Design the small half of a compound gear that spins freely on a fixed, hardened 1.2 mm pin, at up to 4,150 rpm. Zero is the upper face of its wheel, which is 0.7 mm thick with a 2.0 mm bore and must turn with the pinion.

Above zero it drives a 38-tooth wheel: module 0.3, 20 degrees, shift -0.4, 7.05 mm away, face from 0.3 to 1.2 mm, reduction 4.22:1. Below, the gear rests on a fixed plastic boss whose top is at -0.8 mm. Above, another gear on the same pin runs on the pinion's end at 1.35 mm, with a 2.1 mm nose.

It carries 14 mN m at worst, in grease. One per servo, 50,000 servos a year.

The speed on the pin governs the material. At 4,150 rpm a 1.23 mm bore slides at 0.27 m/s, so I use phosphor bronze, which runs well on hardened steel and saves a separate bush.

The ratio gives 9 teeth, with a shift of +0.4. The root diameter is 2.19 mm, so the neighbour's 2.1 mm nose lands on solid metal, and 0.48 mm remains round the bore. The toothed part is 1.35 mm long and covers the wheel's face with a margin at both sides.

A hob could not run out past the big wheel, so the pinion is a separate piece with a stub. The stub is 2.025 mm for a press fit and 0.8 mm long: it stands 0.1 mm proud, so the bronze and not the wheel rubs on the boss. Both ends of the bore are countersunk 0.1 mm.

Pressing closes the bore under the wheel. If the wheel did not give at all, the bore would shrink by up to 0.025 x 2.025 / 1.23 = 0.04 mm, and it has only 0.03 mm of play on the pin. Left so, the gear could bind. I therefore have each pressed gear held on the wheel's rim and its bore reamed to 1.23 mm once more, which restores the play before it goes on the pin.

The model, in build123d:

```python
"""First pinion."""

from math import acos, cos, degrees, pi, radians, sin, tan
from typing import NamedTuple
from build123d import *

class Teeth(NamedTuple):
    """Involute teeth; backlash is taken off each tooth's thickness."""

    count: int
    module: float
    shift: float = 0.0
    angle: float = 20
    backlash: float = 0.02

    @property
    def tip(self):
        return self.module * (self.count + 2 + 2 * self.shift)

    @property
    def root(self):
        return self.tip - 4.5 * self.module


PINION_1 = Teeth(9, 0.3, 0.4, backlash=0.01)
GEAR_BORE = 1.23  # reamed to this once more after pressing, which closes it under the wheel
STACK_PLAY = 0.2  # over gears, pins, sensor and board, so that the shells' tolerance never pinches them
THRUST = 0.1  # a pinion's stub stands so far proud of its wheel
GEAR_GAP = STACK_PLAY + 0.1  # between wheels that overlap: more than their end play
SMALL_STUB = 2.0
SMALL_PRESS = 0.025
STUB_CHAMFER = 0.1
THRUST_NOSE_D, THRUST_NOSE_H = 2.1, 0.15  # the third pinion runs on the first with this, inside the roots of both
WHEEL_1_Z = 17.95
WHEEL_1_T = 0.7
WHEEL_2_T = 0.9
WHEEL_2_Z = WHEEL_1_Z + WHEEL_1_T + GEAR_GAP
OUTPUT_WHEEL_Z = WHEEL_2_Z + WHEEL_2_T + GEAR_GAP
PINION_1_T = OUTPUT_WHEEL_Z - THRUST_NOSE_H - WHEEL_1_Z - WHEEL_1_T
ON_BASE = (Align.CENTER, Align.CENTER, Align.MIN)
HANGING = (Align.CENTER, Align.CENTER, Align.MAX)


def polar(radius, angle):
    return radius * cos(angle), radius * sin(angle)


def toothed(teeth, z=0.0):
    """The outline of a gear, with a tooth on +x."""
    alpha = radians(teeth.angle)
    base, tip, root = teeth.module * teeth.count / 2 * cos(alpha), teeth.tip / 2, teeth.root / 2
    thickness = teeth.module * (pi / 2 + 2 * teeth.shift * tan(alpha)) - teeth.backlash
    start, step = max(base, root), 2 * pi / teeth.count

    def half(radius):
        pressure = acos(min(base / radius, 1))
        return thickness / (teeth.module * teeth.count) + tan(alpha) - alpha - tan(pressure) + pressure

    flank = [start + (tip - start) * part for part in (0, 0.12, 0.35, 0.65, 1)]
    with BuildLine() as tooth:
        for side in (-1, 1):
            Spline(*[polar(r, side * half(r)) for r in flank])
            if root < start:
                Line(polar(root, side * half(start)), polar(start, side * half(start)))
        ThreePointArc(polar(tip, -half(tip)), (tip, 0), polar(tip, half(tip)))
        ThreePointArc(polar(root, half(start)), polar(root, step / 2), polar(root, step - half(start)))
    with BuildSketch(Plane.XY.offset(z)) as outline:
        make_face([edge.rotate(Axis.Z, degrees(k * step)) for k in range(teeth.count) for edge in tooth.edges()])
    return outline.sketch


def facing_down(z):
    return Plane((0, 0, z), x_dir=(1, 0, 0), z_dir=(0, 0, -1))


teeth = PINION_1
face = PINION_1_T
stub = SMALL_STUB + SMALL_PRESS
grip = WHEEL_1_T
nose = 0.0

with BuildPart() as pinion:
    Cylinder(stub / 2, grip + THRUST, align=HANGING)
    chamfer(pinion.edges().group_by(Axis.Z)[0], STUB_CHAMFER)
    extrude(toothed(teeth), face)
    if nose:
        Cylinder(THRUST_NOSE_D / 2, face + nose, align=ON_BASE)
    with Locations((0, 0, face + nose), facing_down(-grip - THRUST).location):
        CounterSinkHole(GEAR_BORE / 2, GEAR_BORE / 2 + STUB_CHAMFER, counter_sink_angle=90)

result = pinion.part
```
